A motor's rear fan needs a guard that also turns its air forward along the frame's fins.

Take the frame's rear end as zero and measure outward along the shaft. The fan is 94 mm across, and its blades end at 38 mm; the shaft ends at 37. Four pads on the rear shield, at 90° to each other, have their faces at 55.9 mm radius and M4 threads at 8 mm. The fins reach 57 mm radius and begin at zero. Air comes in from behind. No opening may exceed 8 mm, so that fingers stay out. The motor stands in workshops and gets knocked now and then. We build 5,000 a year and want a single piece.

One drawn cup does both jobs. It is 0.8 mm DC01 steel, 112 mm inside, which slips over the pads with 0.1 mm to spare at each and clears the fan by 9 mm all round. It starts 1 mm from the frame, so the air leaves along the fins.

The blank is about 1.6 times the cup's diameter, which one draw can manage. The 10 mm inside corner lets the sheet flow and stiffens the end against knocks.

The grille and the four 4.5 mm screw holes are pierced after drawing, so they don't stretch. The grille has 89 square holes of 6 mm at 8 mm pitch, about 3,100 mm² in all, and stays on the flat of the end. The end's inner face is 9 mm beyond the blades.

CAD program (CadQuery, mm):

```python
"""Cowl."""

from math import hypot
import cadquery as cq

CLEAR = {4: 4.5, 5: 5.5, 8: 9}
COWL_R = 56
COWL_FROM = 1
COWL_TO = 48
COWL_CORNER = 10
COWL_THICK = 0.8
COWL_SCREW_Z = 8
GRILLE_HOLE, GRILLE_PITCH, GRILLE_R = 6, 8, 41
GRILLE = [(i * GRILLE_PITCH, j * GRILLE_PITCH) for i in range(-5, 6) for j in range(-5, 6) if hypot(i, j) * GRILLE_PITCH < GRILLE_R]


def cowl_form(grow, start=COWL_FROM):
    """The cowl's inside, grown outward."""
    top = COWL_TO - COWL_THICK + grow
    radius = COWL_R + grow
    corner = COWL_CORNER + grow
    return (
        cq.Workplane("XZ")
        .moveTo(0, start)
        .lineTo(radius, start)
        .lineTo(radius, top - corner)
        .tangentArcPoint((radius - corner, top), relative=False)
        .lineTo(0, top)
        .close()
        .revolve(360, (0, 0, 0), (0, 1, 0))
    )


grille = (
    cq.Workplane("XY", origin=(0, 0, COWL_TO))
    .pushPoints(GRILLE)
    .rect(GRILLE_HOLE, GRILLE_HOLE)
    .extrude(-2)
    .edges("|Z")
    .fillet(1)
)
hole = cq.Workplane("YZ", origin=(COWL_R - 2, 0, COWL_SCREW_Z)).circle(CLEAR[4] / 2).extrude(4)

cowl = cowl_form(COWL_THICK).cut(cowl_form(0)).rotate((0, 0, 0), (0, 0, 1), 45)
cowl = cowl.cut(grille)
for angle in range(0, 360, 90):
    cowl = cowl.cut(hole.rotate((0, 0, 0), (0, 0, 1), angle))

result = cowl
```
